On top of a servo's hat-shaped second wheel sits a pinion that drives the third. The hat's crown is 1.2 mm thick with a 3.4 mm bore, and both turn on a 2 mm hardened pin. Taking the top of the crown as zero, the driven wheel lies from 0.45 to 2.45 mm on 9 mm centres; it has 34 teeth, module 0.4, 20 degree pressure angle, profile shift -0.4, cut 0.02 mm thin. A fixed bush faces the pinion at 2.55 mm, and the post under the crown ends at -1.25 mm. At stall it carries 0.075 N m, and free it turns at about 1,700 rpm in grease. It goes on the pin crown end first. Annual quantity: 20,000.

The centres hold 2 x 9 / 0.4 = 45 teeth, which leaves 11. So few would be undercut as standard teeth; a shift of +0.4 lowers the limit to 10.3 and pairs with the wheel's -0.4.

With 0.075 / 0.0022 = 34 N on the teeth, it is made of 16MnCr5, turned, hobbed and case-hardened. The face is 2.4 mm: it covers 1.95 of the wheel's 2 mm and stays 0.15 mm off the bush.

Between the 3.72 mm tooth roots and the bore there is 0.85 mm of steel. The seat is 3.42 mm across, a 0.02 mm press in the crown, and 1.2 mm long, so it ends level with the crown's underside. The bore is lapped to 2.015 mm after hardening and pressing, with a lead-in at the seat end.

The part in CadQuery (millimetres):

```python
"""Second pinion, drawn upside down: the end that faces the bush is z = 0, the top of the crown comes at z = 2.4, and the seat points up."""

from math import acos, cos, degrees, pi, radians, sin, tan
import cadquery as cq

LEAD_IN = 0.3
PIN_BORE = 2.015  # hardening and the press of the wheel close it a little, so each compound gear is lapped back to this size
PINION_2 = (0.4, 11, 0.4, 0.02)
PRESSURE_ANGLE = 20
PRESS = 0.02
PINION_2_B = 2.4
SMALL_SPIGOT = 3.4
HAT_CROWN = 1.2


def polar(r, angle):
    return r * cos(radians(angle)), r * sin(radians(angle))


def tip_d(gear):
    module, teeth, shift, _ = gear
    return module * (teeth + 2 + 2 * shift)


def root_d(gear):
    module, teeth, shift, _ = gear
    return module * (teeth - 2.5 + 2 * shift)


def toothed(gear):
    """Outline of involute teeth, one of them on +x."""
    module, teeth, shift, backlash = gear
    alpha, pitch_r = radians(PRESSURE_ANGLE), module * teeth / 2
    base_r, root_r, tip_r = pitch_r * cos(alpha), root_d(gear) / 2, tip_d(gear) / 2
    thick = module * (pi / 2 + 2 * shift * tan(alpha)) - backlash
    start_r = max(base_r, root_r)

    def half(r):
        roll = acos(min(base_r / r, 1))
        return degrees(thick / (2 * pitch_r) + tan(alpha) - alpha - tan(roll) + roll)

    radii = [start_r + (tip_r - start_r) * f for f in (0, 0.15, 0.4, 0.7, 1)]
    outline = cq.Workplane("XY").moveTo(*polar(root_r, -half(start_r)))
    for k in range(teeth):
        mid, pitch = k * 360 / teeth, 360 / teeth
        if root_r < start_r:
            outline = outline.lineTo(*polar(start_r, mid - half(start_r)))
        outline = (
            outline.spline([polar(r, mid - half(r)) for r in radii[1:]], includeCurrent=True)
            .threePointArc(polar(tip_r, mid), polar(tip_r, mid + half(tip_r)))
            .spline([polar(r, mid + half(r)) for r in reversed(radii[:-1])], includeCurrent=True)
        )
        if root_r < start_r:
            outline = outline.lineTo(*polar(root_r, mid + half(start_r)))
        outline = outline.threePointArc(
            polar(root_r, mid + pitch / 2), polar(root_r, mid + pitch - half(start_r))
        )
    return outline.close()


def turned(*corners):
    """A round piece, revolved from its half section (radius, z)."""
    return cq.Workplane("XZ").polyline(corners).close().revolve(360, (0, 0), (0, 1))


def mouth(d, z, way, size=LEAD_IN):
    """The lead-in cone of a hole that starts at z and runs up (1) or down (-1)."""
    end = z + way * (size + 0.1)
    return turned((0, z), (d / 2 + size, z), (d / 2 - 0.1, end), (0, end))


gear = PINION_2
face = PINION_2_B
seat_d = SMALL_SPIGOT
seat_l = HAT_CROWN

seat = (
    cq.Workplane("XY", origin=(0, 0, face))
    .circle((seat_d + PRESS) / 2)
    .extrude(seat_l)
    .faces(">Z")
    .edges()
    .chamfer(0.15)
)
bore = cq.Workplane("XY").circle(PIN_BORE / 2).extrude(face + seat_l)

result = (
    toothed(gear)
    .extrude(face)
    .union(seat)
    .cut(bore)
    .cut(mouth(PIN_BORE, face + seat_l, -1))
)
```
